- Purpose: holds six capped 50 ml tubes while a mixer turns them end over end at 20 rpm.
- Tubes: 29.3 mm across, some tapering to 27.5; cap 35 mm; 102 mm below the cap, 115 mm overall; 0.65 N filled. Pushed in from above with less than 15 N; held upside down with at least 1.3 N.
- Bay, measured from its centre and the frame's top face: 82 mm to the next bay, 143 mm long, corners cut from y 46 (half width 41) to y 71 (half width 31). A ledge 2.5 mm wide lies 7.5 mm down.
- Each end rail has a pocket 14 mm wide under a lip 2.5 mm thick, whose underside slopes down and outward by 20°; the ledge is open there for 29 mm. Either side of that gap a lug 7 mm wide, its middle 18.5 mm from the rail's middle, stands 1.8 mm in from the rail over the frame's full height; the rack must clear it.
- The axis lies 5 mm below the frame's top. Everything, caps included, stays within 87 mm of it.
- Lifts out by hand, without tools; washed.
- Toolroom limit: steel blades of 1 mm.
- 3,000 a year.

Acetal is springy and slides well, so one moulding can be plate, tube grips and latches, with no loose springs to fit.

Six holders stand in two rows of three, 39 x 41.5 mm apart, which clears the 35 mm caps. Each has a collar with a 30.2 mm bore, 10 mm high, and a half wall 37 mm high. The cap rests on that wall, which puts the tube's middle near the axis and the cap's edge about 81 mm from it.

Slits 1 mm wide at the root free a tongue 7 mm wide. Its nose bends back 1.9 mm and presses with about 6 N. A sleeve reaches 27 mm below the plate's top on that side and stops the tube from leaning away. With a friction of 0.2 at all three contacts the hold is about 4 N. Tapered tubes get less, which needs testing.

At each end a U spring, 1.4 mm thick, carries a finger tab and a barb that catches about 1 mm under the lip. The barb's 20° face wedges the rack onto its ledge.

The part in FreeCAD (millimetres):

```python
"""Large rack."""

import math
import FreeCAD as App
import Part
from FreeCAD import Vector

DRAFT = 1
RIB_DRAFT = 0.55
TRAY_T = 10
TRAY_WALL = 2.5
RACK_OUTLINE, RACK_R, RACK_WALL, RACK_PLAY = [(40.8, 46), (31, 71.3)], 5, 2, 0.25
RACK_DEPTH = TRAY_T - TRAY_WALL
SLOT_HALF = 23.5
SLOT_Y = 64
SKIRT_LEAD, SKIRT_ANGLE = 2, 30  # the skirt's bevel finds the bay
GATE_ROOM = 0.3  # the skirt stands back on the gate's side, so that the vestige passes frame and neighbours
RACK_FILLET = 0.9  # inside corners under the plate
TAB_HALF, TAB_H, LATCH_T, LATCH_DROP, LATCH_Y = 13, 10.5, 1.4, 17, 71
BARB = 2
BARB_HALF = 5
CATCH_ANGLE = 20
LATCH_PRELOAD = 0.4
SLIT, HOLDER_DRAFT, LEAD_IN, LAND = 1, 0.8, 0.45, 0.5  # a slit is as wide as the thinnest blade of steel
WALL_EDGE, NOSE_SHARE = 0.06, 0.65  # the tall wall begins this share of the diameter past the axis; the nose's share of the tongue
TONGUE_LEAN = 4  # a free tongue leans inward by this angle
SLEEVE_DROP = (RACK_DEPTH, 27)  # under the plate, at the open side and under the tongue

# The holder
BORE = 30.2  # at the collar's narrowest
OUTSIDE = 34.4
COLLAR = 10
HEIGHT = 37
TONGUE = 7  # width
TIP = 1.4  # the tongue's thickness at its end
ROOT = 14.5  # height at which the slits begin
NOSE = 11.4  # from the axis to the tongue's nose
CREST = 34  # height of the nose
BLEND = 7
PLACES = [(s * 19.5, y, 90 + s * 90) for s in (-1, 1) for y in (-41.5, 0, 41.5)]  # x, y and the direction of the tall wall

SLOPE, HOLDER_SLOPE, SLIT_SLOPE = (math.tan(math.radians(angle)) for angle in (DRAFT, HOLDER_DRAFT, RIB_DRAFT))
X, Y, Z = Vector(1, 0, 0), Vector(0, 1, 0), Vector(0, 0, 1)


def outline(corners, u, v, origin=Vector(0, 0, 0)):
    """A closed wire in the plane of u and v; a corner's third number is its radius."""
    points = [origin + u * corner[0] + v * corner[1] for corner in corners]
    bends = []
    for i, corner in enumerate(corners):
        point = points[i]
        if len(corner) < 3:
            bends.append((point, None, point))
            continue
        radius = corner[2]
        back = (points[i - 1] - point).normalize()
        ahead = (points[(i + 1) % len(points)] - point).normalize()
        inward = (back + ahead).normalize()
        half = back.getAngle(ahead) / 2
        length = radius / math.tan(half)
        bends.append((point + back * length, point + inward * (radius / math.sin(half) - radius), point + ahead * length))
    edges = []
    for i, (start, middle, end) in enumerate(bends):
        edges.append(Part.LineSegment(bends[i - 1][2], start).toShape())
        if middle is not None:
            edges.append(Part.Arc(start, middle, end).toShape())
    return Part.Wire(edges)


def both_ways(wire, reach):
    """The wire's face, extruded by reach to either side."""
    return Part.Face(wire.translated(reach * -1)).extrude(reach * 2)


def quartered(corners):
    """The outline that has these corners in each quadrant."""
    half = corners + [(-x, y) for x, y in reversed(corners)]
    return half + [(-x, -y) for x, y in half]


def rack_plan(grow, z):
    """A rack's outline at height z."""
    (x1, y1), (x2, y2) = RACK_OUTLINE
    lean = math.atan2(x1 - x2, y2 - y1)
    corners = [(x1 + grow, y1 + grow * math.tan(lean / 2)), (x2 + grow * math.tan(math.pi / 4 - lean / 2), y2 + grow)]
    return outline([(x, y, RACK_R + grow) for x, y in quartered(corners)], X, Y, Z * z)


def catch_z(y):
    """Height of the sloping face that a barb catches under, from the top of the tray."""
    return -TRAY_WALL - (y - RACK_OUTLINE[1][1] - RACK_PLAY) * math.tan(math.radians(CATCH_ANGLE))


def bore_radius(z):
    """The bore has its waist at the tongue's root, and widens toward both ends."""
    return BORE / 2 + (abs(z - ROOT) - max(ROOT - COLLAR, 0)) * HOLDER_SLOPE


def wall_radius(z):
    return OUTSIDE / 2 - z * HOLDER_SLOPE


def scoop():
    """The open side of a holder, above its collar."""
    reach, rise = OUTSIDE, HEIGHT + 1 - COLLAR
    edge = WALL_EDGE * reach
    side = outline([(-reach, COLLAR), (edge, COLLAR, BLEND), (edge + 2 * SLOPE * rise, COLLAR + rise), (-reach, COLLAR + rise)], X, Z)
    return both_ways(side, Y * reach)


def strip(profile, width, z, slope):
    """What lies at +x of a turned profile: this wide at height z, narrowing upward by slope a side."""
    low, high = [(width / 2 - step * slope, z + step) for step in (-50, 50)]
    turned = Part.Face(outline(profile, X * -1, Z)).revolve(Vector(0, 0, 0), Z, 360)
    front = outline([low, high, (-high[0], high[1]), (-low[0], low[1])], Y, Z, X)
    return turned.common(Part.Face(front).extrude(X * 50))


def tongue_face():
    """A tongue's inside, from its root to its nose."""
    waist = bore_radius(ROOT)
    return [(waist, ROOT), (waist - (CREST - ROOT) * math.tan(math.radians(TONGUE_LEAN)), CREST)]


def make_tongue():
    root, (face, crest) = tongue_face()
    top, reach = HEIGHT, face - NOSE
    profile = [root, (wall_radius(ROOT), ROOT), (face + TIP, top), (face + 0.05, top), (face, crest)]
    nose = outline([(face + 0.3, crest - reach), (face + 0.3, top - 0.2), (face - 0.2, top - 0.2), (NOSE, crest + LAND), (NOSE, crest)], X, Z)
    tongue = strip(profile, TONGUE, ROOT, SLIT_SLOPE)
    return tongue.fuse(both_ways(nose, Y * (NOSE_SHARE * TONGUE / 2))).removeSplitter()


def on_rim(radius, edge):
    """Whether this edge bounds the top of the holder's inside or outside."""
    if min(vertex.Z for vertex in edge.Vertexes) < COLLAR - 0.1:
        return False
    middle = edge.valueAt(edge.getParameterByLength(edge.Length / 2))
    return abs(middle.z - ROOT) > 0.1 and abs(math.hypot(middle.x, middle.y) - radius(middle.z)) < 0.1


def make_holder():
    """A collar and a tall half wall at +x. The wall's tongue presses the tube against the far side of the collar, and a sleeve under the plate keeps it from leaning away."""
    r, top, foot = OUTSIDE / 2, HEIGHT, OUTSIDE / 30
    low = -SLEEVE_DROP[1]
    section = outline([(r + (low + RACK_WALL) * HOLDER_SLOPE, low), (r, -RACK_WALL, RACK_FILLET),
                       (r + RACK_FILLET + 0.05, -RACK_WALL), (r + foot + 0.1, 0), (r, 0, foot - 0.1), (wall_radius(top), top),
                       *[(bore_radius(z), z) for z in (top, ROOT, low)]], X * -1, Z)
    part = Part.Face(section).revolve(Vector(0, 0, 0), Z, 360).cut(scoop())
    part = part.makeFillet(BLEND / 3, [e for e in part.Edges if isinstance(e.Curve, Part.Line) and e.BoundBox.ZMin > top - 0.1])
    # the rim is round outside and has a lead-in inside
    part = part.makeFillet(LEAD_IN, [e for e in part.Edges if on_rim(wall_radius, e)])
    part = part.makeChamfer(LEAD_IN, [e for e in part.Edges if on_rim(bore_radius, e)])
    # the sleeve's end slants from the open side down to the tongue's side
    fall = (SLEEVE_DROP[1] - SLEEVE_DROP[0]) / BORE
    high, deep = -SLEEVE_DROP[0] + r * fall, -SLEEVE_DROP[0] - 3 * r * fall
    part = part.cut(both_ways(outline([(-2 * r, high), (-2 * r, deep), (2 * r, deep)], X, Z), Y * (2 * r)))
    # room for the tongue and its two slits
    half = TONGUE / 2 + SLIT
    wide = half + top * SLIT_SLOPE
    room = outline([(-half, ROOT), (half, ROOT), (wide, ROOT + top), (-wide, ROOT + top)], Y, Z)
    part = part.cut(Part.Face(room).extrude(X * (r + 1)))
    return part.fuse(make_tongue()).removeSplitter()


def make_latch():
    """A U spring at +y, with a barb and a finger tab on its outer leg."""
    back, bend = SLOT_Y - LATCH_T, (LATCH_Y - LATCH_T - SLOT_Y) / 2 - 0.2
    side = outline([(back, -RACK_DEPTH), (back + 0.1, -LATCH_DROP, bend + LATCH_T), (LATCH_Y - 0.1, -LATCH_DROP, bend + LATCH_T),
                    (LATCH_Y, -RACK_DEPTH), (LATCH_Y - 0.2, TAB_H), (LATCH_Y - LATCH_T + 0.2, TAB_H), (LATCH_Y - LATCH_T, -RACK_DEPTH),
                    (LATCH_Y - LATCH_T - 0.1, LATCH_T - LATCH_DROP, bend), (SLOT_Y + 0.1, LATCH_T - LATCH_DROP, bend),
                    (SLOT_Y, -RACK_DEPTH)], Y, Z)
    half = [(TAB_HALF - 0.7, -LATCH_DROP - 1), (TAB_HALF, -RACK_DEPTH), (TAB_HALF - 0.8, TAB_H - 0.1, 3)]
    face = outline(half + [(-x, *rest) for x, *rest in reversed(half)], X, Z)
    latch = both_ways(side, X * (TAB_HALF + 1)).common(Part.Face(face).extrude(Y * (2 * LATCH_Y)))
    latch = latch.cut(Part.makeSphere(40, Vector(0, LATCH_Y - 0.35 + 40, TAB_H / 2)))  # thumb dimple
    tip, heel = [(y, catch_z(y - LATCH_PRELOAD)) for y in (LATCH_Y + BARB, LATCH_Y - 0.5)]
    barb = outline([(heel[0], -RACK_DEPTH), (LATCH_Y, -RACK_DEPTH), (tip[0], tip[1] - LAND), tip, heel], Y, Z)
    return latch.fuse(both_ways(barb, X * BARB_HALF)).removeSplitter()


def latch_slots(grow=0):
    slots = []
    for s in (-1, 1):
        wires = []
        for z, more in ((-RACK_DEPTH, grow), (1, grow + (RACK_DEPTH + 1) * SLOPE)):
            x, y, middle = SLOT_HALF + more, 10 + more, s * (SLOT_Y + 10)
            wires.append(outline([(-x, middle - y), (x, middle - y), (x, middle + y), (-x, middle + y)], X, Y, Z * z))
        slots.append(Part.makeLoft(wires, True, True))
    return slots


def rack_block(inset=0):
    """The rack's plate and bevelled skirt as a solid, with a slot for each latch; with inset, the room inside."""
    if inset:
        levels = [(-inset, -RACK_DEPTH), (-inset - (RACK_DEPTH - inset) * SLOPE, -inset)]
    else:
        bevel = SKIRT_LEAD - RACK_DEPTH
        levels = [(-SKIRT_LEAD * math.tan(math.radians(SKIRT_ANGLE)), -RACK_DEPTH), (0, bevel), (bevel * SLOPE, 0)]
    block = Part.makeLoft([rack_plan(grow, z) for grow, z in levels], True, True)
    return block.cut(latch_slots(inset))


one, latch = make_holder(), make_latch()

rack = rack_block().cut(rack_block(RACK_WALL))
rack = rack.makeFillet(RACK_FILLET, [e for e in rack.Edges
                                     if abs(e.BoundBox.ZMin + RACK_WALL) < 0.1 and abs(e.BoundBox.ZMax + RACK_WALL) < 0.1])

gate = [(RACK_OUTLINE[0][0] - GATE_ROOM - (z - SKIRT_LEAD + RACK_DEPTH) * SLOPE, z) for z in (-10, 10)]
rack = rack.cut(both_ways(outline(gate + [(60, 10), (60, -10)], X, Z), Y * 100))

rack = rack.cut([Part.makeCylinder(OUTSIDE / 2, 2 * RACK_WALL, Vector(x, y, -RACK_WALL)) for x, y, turn in PLACES])
holders = [one.rotated(Vector(0, 0, 0), Z, turn).translated(Vector(x, y, 0)) for x, y, turn in PLACES]
latches = [latch, latch.rotated(Vector(0, 0, 0), Z, 180)]

result = rack.multiFuse(holders + latches).removeSplitter()
Part.show(result)
```
